The shoulder joint of a test arm needs a hard stop that turns with its output shaft. The part sits between the shaft's end face, our datum, and a hub 70 mm across.

Eight M8 bolts and four 8 mm dowels pass through on a 54 mm circle. The dowels are 90° apart, with bolts at 30° and 60° between them. The hub's 36 mm pilot passes through the middle.

The fixed side has two blocks, 180° apart and each 12° wide, from radius 52.5 to 62.5 mm. They reach 7.5 mm past the datum. The joint turns 75° each way from its middle, where the dowels stand 45° from the blocks. Contact must come 1° later.

A drum lies 10 mm from the datum, and its posts begin at radius 63.5 mm. The stop takes 2,000 N m, rarely. Two a year.

Two opposite blocks invite two opposite lugs: the stop then acts as a pure couple and puts no side load on the joint's bearings. At mid-travel each lug stands 90° from the blocks. Take off 76° of travel and half a block, and 8° is left on each side, so a lug can be 16° wide and no more.

Each lug takes 1,000 / 0.0575 = 17.4 kN. With 8 mm of thickness and 13.9 mm of width at its root, it bends at about 500 MPa. That rules out mild steel. I take 42CrMo4 plate that is sold toughened, so nothing warps in heat treatment.

The profile is laser-cut, with 2 mm radii at the lug roots. The laser alone is not true enough for the lugs' sides: a lug that is 0.1 mm ahead of the other can take nearly all of the 2,000 N m, and bends at up to 1,000 MPa, past the plate's yield. So 0.3 mm is left on the sides and root radii and milled off. At assembly, the side that touches first is dressed until both lugs meet their blocks within 0.02 mm, at each end of the travel. The body is 100 mm across, 2.5 mm inside the blocks, and the lugs end at 62.5 mm, clear of the drum's posts. The dowel holes are reamed in line with the shaft's, because the dowels carry the stop's torque and have only about 0.02 mm of play; collar and shaft then stay a set.

The part in OpenSCAD (millimetres):

```openscad
/* Elevation stop collar. The shaft's end face, the datum, is at z = -72; the hub's face is at z = -80. */

$fn = 192;
eps = 0.01;

TURNED = 90;  // the output's angle in its housing, as drawn
RANGE = [-15, 135];
SLIP = 0.015;
CLEAR = 9;
HUB_PLACES = 12;
BLOCK_AT = 195;
BLOCK_ANGLE = 12;
OVERTRAVEL = 1;
LUG_ANGLE = 16;  // the elevation's range leaves no more than 16

flange_r = 62.5;
nose_r = 48;
out = -72;
collar_t = 8;
hub_bolt_r = 27;
pilot_r = 18;
dowel = 8;
dowels = 4;
hub_at = out - collar_t;
stop_r = nose_r + 4.5;

function polar(r, angle) = [r * cos(angle), r * sin(angle)];

function circle_of(r, count, start = 0) =
    [for (k = [0 : count - 1]) polar(r, start + 360 * k / count)];

// Of the hub's evenly spaced places, every third is kept for a shear pin.
function hub_holes() =
    let (places = circle_of(hub_bolt_r, HUB_PLACES))
    [for (k = [0 : HUB_PLACES - 1]) if (k % 3 != 0) places[k]];

function dowel_holes() = circle_of(hub_bolt_r, dowels);

function stop_lugs() =
    let (short = (BLOCK_ANGLE + LUG_ANGLE) / 2 + OVERTRAVEL)
    [for (angle = [-short - RANGE[1], short - RANGE[0]]) BLOCK_AT - TURNED + angle];

// Rounds the inside corners for the cutter.
module blended(radius) {
    offset(r = -radius) offset(delta = radius) children();
}

// Plain holes from the shaft's end face through the collar.
module drill(points, d) {
    for (p = points)
        translate([p[0], p[1], hub_at - eps])
            cylinder(d = d, h = collar_t + 2 * eps);
}

module sector(r, middle, angle) {
    intersection() {
        circle(r);
        polygon([[0, 0], polar(2 * r, middle - angle / 2), polar(2 * r, middle + angle / 2)]);
    }
}

difference() {
    translate([0, 0, hub_at])
        linear_extrude(collar_t)
            blended(2) {
                circle(stop_r - 2.5);
                for (angle = stop_lugs())
                    sector(flange_r, angle, LUG_ANGLE);
            }
    drill([[0, 0]], 2 * pilot_r + 0.5);
    drill(hub_holes(), CLEAR);
    drill(dowel_holes(), dowel + 2 * SLIP);
}
```
